This cover sits on a blimp's nose and carries the pivot of a swivelling thruster. Twelve a year.

Heights are from the centre of the base dish, along the pivot axis. The dish has a rim of 41 mm outer radius at height 2, and three bosses for 2.2 mm screws on a 45.5 mm radius, at 60°, 180° and 300°.

Inside there must be room for a stack of round plates, 70 mm across, up to height 14; two studs 24 mm off the axis, up to 21; and a servo within 23 mm of the axis, up to 25, whose output rises from there to the pivot. The pivot is an 8 mm shaft whose 16 mm head ends at height 35.5; the thruster's socket begins at 48.1. It runs in two flanged bushes, 10 mm outside, 4.5 long, flange 15 × 1.

Worst load: 30 N sideways on the thruster, at height 248. Three thin lines also steady the part from the hull, at the screws' angles.

The pivot needs its bushes held in line, with a light shell down to the dish. One piece of sintered PA12 does both, and the shared bush seat is reamed right through in one pass.

Between shaft head and socket there are 12.6 mm. Two flanges take 2 and end play 0.6, so the seat is 10 mm long, from height 36.8 to 46.8. It is reamed to 9.94 mm to grip the bushes.

The skirt stays upright to height 10, to clear the plates, and then slopes in to a radius of 8.5 mm at the top. The wall is 1.8 mm measured level, 1.35 square to the slope. The knock makes 30 × 211 = 6.3 N m at the foot of the bush seat, where the shell is narrowest, and gives about 7 MPa.

Three ears, 2.5 mm thick, reach out to the screws. Above them, three lugs with 2 mm holes take the lines at height 43, near the top, where they steady the pivot best.

The part in OpenSCAD (millimetres):

```openscad
// Nose cone.

$fn = 192;

DISH_RIM_R = 41;
DISH_RIM_Z = 2;
CONE_SCREWS_R = 45.5;
CONE_SCREWS = [60, 180, 300];
CONE_EAR_W = 10;
CONE_EAR_T = 2.5;
CONE_WALL = 1.8;
CONE_SKIRT_Z = 10;
BUSH_D = 10;
BUSH_FLANGE = [15, 1];
BUSH_SEAT = BUSH_D - 0.06;
BUSH_SEAT_Z = [36.8, 46.8];
STAY_LUG = [15, 43];
STAY_LUG_D = 7;
STAY_LUG_T = 2.4;
LEAD_IN = 0.3;
M2_CLEAR = 2.4;

low = BUSH_SEAT_Z[0];
high = BUSH_SEAT_Z[1];
tip = BUSH_FLANGE[0] / 2 + 1;
wall = CONE_WALL;
shoulder = tip + (DISH_RIM_R - tip) * (high - low) / (high - CONE_SKIRT_Z) - wall;

// Skirt, cone and bush seat, with a lead-in at both ends of the seat
module shell() {
    rotate_extrude()
        polygon([
            [DISH_RIM_R - wall, DISH_RIM_Z],
            [DISH_RIM_R, DISH_RIM_Z],
            [DISH_RIM_R, CONE_SKIRT_Z],
            [tip, high],
            [BUSH_SEAT / 2 + LEAD_IN, high],
            [BUSH_SEAT / 2, high - LEAD_IN],
            [BUSH_SEAT / 2, low + LEAD_IN],
            [BUSH_SEAT / 2 + LEAD_IN, low],
            [shoulder, low],
            [DISH_RIM_R - wall, CONE_SKIRT_Z]
        ]);
}

// Screw ears around the rim
module ears() {
    translate([0, 0, DISH_RIM_Z])
        linear_extrude(CONE_EAR_T)
            difference() {
                for (angle = CONE_SCREWS)
                    rotate(angle)
                        hull()
                            for (x = [CONE_SCREWS_R - 6, CONE_SCREWS_R])
                                translate([x, 0])
                                    circle(d = CONE_EAR_W);
                circle(DISH_RIM_R - wall - 0.3);
                for (angle = CONE_SCREWS)
                    rotate(angle)
                        translate([CONE_SCREWS_R, 0])
                            circle(d = M2_CLEAR);
            }
}

// Upright lug for a stay, along +x
module stay_lug() {
    rotate([90, 0, 0])
        linear_extrude(STAY_LUG_T, center = true)
            translate(STAY_LUG)
                difference() {
                    union() {
                        circle(d = STAY_LUG_D);
                        translate([tip - STAY_LUG[0], -STAY_LUG_D / 2])
                            square([STAY_LUG[0] - tip, STAY_LUG_D]);
                    }
                    circle(1);
                }
}

union() {
    shell();
    ears();
    for (angle = CONE_SCREWS)
        rotate(angle)
            stay_lug();
}
```
